Thirty-six a year, please: the piece that tightens a soft bush round a cable where it enters the lid of a rover's steering motor.

The lid is aluminium. From its top face, each cable hole is threaded M7 × 0.75 to 5.2 mm deep and has a floor at 8.6 mm. On the floor lies a silicone bush, 6 mm outside and 5 mm long when free. Squeezed to 4.6 mm it seals against dust and grips the cable, which is 3.5 mm thick and runs straight up through the middle. There should be some travel left to retighten an aged bush.

The holes are 28.6 mm apart. The nearest screw heads, 5.5 mm across, are 18 mm from a hole's centre. The fitter uses an ordinary open spanner from the side. The cable arches away above the lid and must not rub on a sharp edge. It is threaded through before its plug is fitted.

The cable runs through the middle, so this is a hollow screw with a hexagon. I turn, thread and drill it from brass C360, which cuts cleanly at such thin walls, then mill the hexagon and nickel-plate it.

The thread reaches 4 mm into the lid. From the floor at 8.6 mm that leaves the bush exactly 4.6 mm. Its flat end presses on the bush between the 4 mm bore and a 6 mm edge.

Above the lid a neck of 5.9 mm diameter holds the head 1.5 mm off the surface. Retightening can use the 1.2 mm of thread still free in the lid, and the screw's own thread can run out at the neck. The neck's wall is (5.9 − 4) / 2 = 0.95 mm, the thinnest place.

The bore leaves 0.25 mm round the cable, and its top edge has a 0.5 mm chamfer where the cable bends away. The hexagon is 8 mm across flats and 2.5 mm high, with its corners turned down to 9 mm.

The model, in CadQuery:

```python
"""Gland screw."""

import cadquery as cq

CABLE_HOLE = 4
GLAND_THREAD, GLAND_REACH, GLAND_FLATS, GLAND_HEAD, GLAND_RELIEF = 7, 4, 8, (1.5, 4), 5.9  # M7 x 0.75; heights from the lid's top face
GLAND_SCREW = [
    (CABLE_HOLE / 2, -GLAND_REACH),
    (GLAND_THREAD / 2 - 0.5, -GLAND_REACH),
    (GLAND_THREAD / 2, -GLAND_REACH + 0.5),
    (GLAND_THREAD / 2, 0),
    (GLAND_RELIEF / 2, 0),
    (GLAND_RELIEF / 2, GLAND_HEAD[0]),
    ((GLAND_FLATS + 1) / 2, GLAND_HEAD[0]),
    ((GLAND_FLATS + 1) / 2, GLAND_HEAD[1] - 0.3),
    ((GLAND_FLATS + 1) / 2 - 0.3, GLAND_HEAD[1]),
    (CABLE_HOLE / 2 + 0.5, GLAND_HEAD[1]),
    (CABLE_HOLE / 2, GLAND_HEAD[1] - 0.5),
]

hexagon = (
    cq.Workplane("XY", origin=(0, 0, -GLAND_REACH))
    .polygon(6, GLAND_FLATS, circumscribed=True)
    .extrude(GLAND_REACH + GLAND_HEAD[1])
    .rotate((0, 0, 0), (0, 0, 1), 30)
)

screw = (
    cq.Workplane("XZ")
    .polyline(GLAND_SCREW)
    .close()
    .revolve(360, (0, 0, 0), (0, 1, 0))
    .intersect(hexagon)
)

result = screw
```
